The floor of a driverless pallet stacker's chassis. It ties the two load legs, the mast and the bumper wall together. Dimensions run from the body's front face (x, rearwards) and the centreline (y).

- Legs: two bars 120 wide at y ±190, from x 408 rearwards, under the plate. Each brings 8 kN up from the floor at x 1,486.
- Bulkhead: stands on the plate from x 520 to 528.
- Webs: two plates 10 thick, upright on the plate in line with the legs at y ±190, from x 125 to 520, welded to the bulkhead and to a deck 228 above the plate.
- Mast rails: upright profiles, x 520 to 640, y ±358 to ±408, passing down beside the plate.
- Bumper wall: hangs below, outer faces at x -45 and y ±470, front corners of radius 130, flanks back to x 664.
- The steered drive sweeps radius 147 about x 240, y 0.
- Two castors sweep radius 87 about x 320, y ±305. They go in from below with their carriers, which are 192 long with round ends.
- The bumper's lead rises at x 60, y -40, in a grommet for a 16 mm hole.
- Indoor use, frequent knocks; 200 a year.

One flat plate can tie all these neighbours together, so this is a laser-cut blank of 10 mm S355, welded in and powder coated with the chassis.

The outline follows the bumper wall. Its rear edge ends at x 528, flush with the bulkhead's back, so each leg laps 120 mm under the plate for its welds. The legs' bending at that edge, 2 x 8 kN x 958 mm = 15.3 kN m, would put about 1,290 MPa in 10 mm of plate 714 wide, so the webs carry it up to the deck. At the rails the plate is notched, with 0.75 mm left beside each profile's edge for the scatter of plate and section. Outside the rails, two arms 62 wide run on to x 670 and carry the bumper wall along the flanks.

The drive's opening is 326 across, 16 mm clear of its sweep. The castor openings are 200 across, 13 mm clear of the sweep and 4 mm clear of each end of a carrier on its way in. Between drive and castor opening 52 mm of plate remains. The outline and large openings are rounded to R0.5, because hands meet them during assembly.

The part in build123d (millimetres):

```python
"""Base plate."""

from math import acos, sin, tan
from build123d import *

HALF = 422  # half the width over the cover
SKIN_T = 2
EDGE_BREAK = 0.5  # cut edges that a hand meets are ground and brushed to this radius before coating; small pieces are tumbled
SKIN_GAP = 2  # cover and hood stand this far off the welded and coated chassis
WELD_GAP = 0.75  # beside a plate, channel or profile that is welded into a slot
SKIN_Y = HALF - SKIN_T
FRAME_Y = SKIN_Y - SKIN_GAP
SIDE_T = 10
INNER_Y = FRAME_Y - SIDE_T
WALL_X, BULKHEAD_T = 520, 8
MAST_X = WALL_X + BULKHEAD_T
BASE_T = 10
BASE_FRONT, BASE_REAR, BASE_Y, BASE_R = -45, 670, 470, 130
RAIL_H = 50
RAIL_Y = INNER_Y
RAIL_TIP = INNER_Y - RAIL_H
DRIVE_X = 240
WELL_R = 163
CASTOR_X = 320
CASTOR_Y = 305
BUMPER_LEAD_X = 60
BUMPER_LEAD_Y = -40
SMALL_WAY = 16
SIDES = (-1, 1)


def outline(points):
    """A face through corners (u, v) or (u, v, radius)."""
    spots, ends = [Vector(*p[:2]) for p in points], []
    for k, p in enumerate(points):
        here, radius = spots[k], p[2] if len(p) > 2 else 0
        back, on = (spots[k - 1] - here).normalized(), (spots[(k + 1) % len(spots)] - here).normalized()
        half = acos(max(-1, min(1, back.dot(on)))) / 2
        reach = radius / tan(half) if radius else 0
        crown = here + (back + on).normalized() * (radius / sin(half) - radius) if radius else None
        ends.append((here + back * reach, crown, here + on * reach))
    edges = []
    for (start, crown, end), following in zip(ends, ends[1:] + ends[:1]):
        if crown is not None:
            edges.append(Edge.make_three_point_arc(start, crown, end))
        if (following[0] - end).length > 1e-6:
            edges.append(Edge.make_line(end, following[0]))
    face = Face(Wire(edges))
    return face if face.normal_at().Z > 0 else -face


def mirrored(points):
    """Corners of one half, and their mirror images across the u axis."""
    return points + [(p[0], -p[1], *p[2:]) for p in reversed(points)]


def holes(spots, d):
    """Round holes in the sketch."""
    with Locations(*spots):
        Circle(d / 2, mode=Mode.SUBTRACT)


def break_edges(part, t):
    """Rounds the outline, the windows and the slots of a sheet t thick on both faces."""
    cut = [f for f in part.faces() if f.area < t / 2 * sum(e.length for e in f.edges())]
    rims = {e for f in cut for e in f.edges()}
    wires = [w for f in part.faces() if f not in cut for w in [f.outer_wire(), *(w for w in f.inner_wires() if w.length > 200 or len(w.edges()) > 1)]]
    fillet([e for w in wires for e in w.edges() if e in rims], EDGE_BREAK)


deburred = True

with BuildPart() as plate:
    with BuildSketch():
        add(outline(mirrored([(BASE_FRONT, BASE_Y, BASE_R), (BASE_REAR, BASE_Y, 6), (BASE_REAR, RAIL_Y, 6), (WALL_X, RAIL_Y),
            (WALL_X, RAIL_TIP - WELD_GAP), (MAST_X, RAIL_TIP - WELD_GAP)])))
        holes([(DRIVE_X, 0)], 2 * WELL_R)
        holes([(CASTOR_X, s * CASTOR_Y) for s in SIDES], 200)
        holes([(BUMPER_LEAD_X, BUMPER_LEAD_Y)], SMALL_WAY)  # bumper lead
    extrude(amount=BASE_T)
    if deburred:
        break_edges(plate.part, BASE_T)

result = plate.part
```
